- Neighbours, measured downward from the lower face of the rotor's lower bush (mm):
  - Pinion: nylon, 9 teeth, module 0.4, 20°, profile shift +0.4, tip diameter 4.56, axis 12.4 away, from 0.3 to 3.4.
  - Shaft: 1.97 across, with a knurl of 2.05 from 0.6 to 3.4 and a 3 mm head below it.
  - Bush: 4 outside; takes the rotor's upward thrust from this part. End float 0.4.
  - Cover: inner radius 11.3, floor at 4.7.
- Job: turn a quadcopter's rotor from its motor.
- Load: 5 mN·m and 0.4 N of thrust at 7,000 rpm, dry.
- Quantity: 200,000 a year.

The centre distance and the pinion settle the tooth count: 2 x 12.4/0.4 - 9 = 53. The profile shift is -0.4 to match. I shorten the teeth slightly, to a tip radius of 10.82, which leaves over 0.1 mm to the pinion's roots and about 0.5 mm to the cover.

Acetal runs well on nylon without grease, and moulding gives the teeth directly. The tooth force of about 0.5 N bends a tooth to roughly 3 MPa.

The rim is about 1 mm thick under the teeth and the face 1.8 mm wide. Six spokes 1.2 mm square replace a web, to save mass.

The hub is 4.2 mm across and 3 mm long. Its top face bears on the bush under thrust and leaves the 0.4 mm float. The 2.0 mm bore slides over the 1.97 mm journal and then grips the 2.05 mm knurl against the shaft's head.

CAD program (CadQuery, mm):

```python
"""Main gear. Z points up along the rotor's axis, and the lower face of the rotor's lower bush is at z = -7.4."""

from math import acos, cos, pi, radians, sin, tan
import cadquery as cq

MODULE = 0.4
GEAR_TEETH = 53
SHIFT = 0.4
BACKLASH = 0.1
TIGHT = 0.05
MOTOR_Z = -6.6
PINION_Z = MOTOR_Z - 4.2
GEAR_Z, GEAR_W, GEAR_RIM_R, GEAR_SPOKES, GEAR_SPOKE, GEAR_HUB_D = PINION_Z + 0.6, 1.8, 8.9, 6, 1.2, 4.2
BUSH_PROUD = 0.2
TOWER_Z = (MOTOR_Z - 0.6, 6.4)
END_FLOAT = 0.4
HUB_Z = (PINION_Z, TOWER_Z[0] - BUSH_PROUD - END_FLOAT)
KNURL_D = 2.05


def teeth(plane, count, shift, addendum):
    """An involute outline of 20 degrees, with a tooth on +x."""
    pitch = MODULE * count / 2
    base, tip, root = pitch * cos(radians(20)), pitch + MODULE * (addendum + shift), pitch - MODULE * (1.25 - shift)
    involute = lambda r: tan(acos(base / r)) - acos(base / r)
    half = (MODULE * (pi / 2 + 2 * shift * tan(radians(20))) - BACKLASH / 2) / (2 * pitch) + involute(pitch)
    start = max(base, root)
    flank = [(r, half - involute(r)) for r in (start, (start + tip) / 2, tip)]
    foot = flank[0][1]
    outline = plane.moveTo(start * cos(-foot), start * sin(-foot))
    for n in range(count):
        spot = lambda r, a: (r * cos(2 * pi * n / count + a), r * sin(2 * pi * n / count + a))
        up, down = [spot(r, -a) for r, a in flank], [spot(r, a) for r, a in reversed(flank)]
        outline = (
            outline.threePointArc(up[1], up[2])
            .lineTo(*down[0])
            .threePointArc(down[1], down[2])
            .threePointArc(spot(root - 0.03, pi / count), spot(start, 2 * pi / count - foot))
        )
    return outline.close()


def make_main_gear():
    rim = (
        teeth(cq.Workplane("XY", origin=(0, 0, GEAR_Z)), GEAR_TEETH, -SHIFT, 0.95)
        .moveTo(0, 0)
        .circle(GEAR_RIM_R)
        .extrude(GEAR_W)
    )
    spokes = (
        cq.Workplane("XY", origin=(0, 0, GEAR_Z + GEAR_W / 2))
        .polarArray(GEAR_RIM_R / 2 + 0.3, 0, 360, GEAR_SPOKES)
        .box(GEAR_RIM_R, GEAR_SPOKE, GEAR_SPOKE)
    )
    hub = cq.Workplane("XY", origin=(0, 0, HUB_Z[0])).circle(GEAR_HUB_D / 2).extrude(HUB_Z[1] - HUB_Z[0])
    return (
        rim.union(spokes)
        .union(hub)
        .faces("<Z")
        .workplane(origin=(0, 0, HUB_Z[0]))
        .cskHole(KNURL_D - TIGHT, KNURL_D + 0.3, 82)
    )


result = make_main_gear()
```
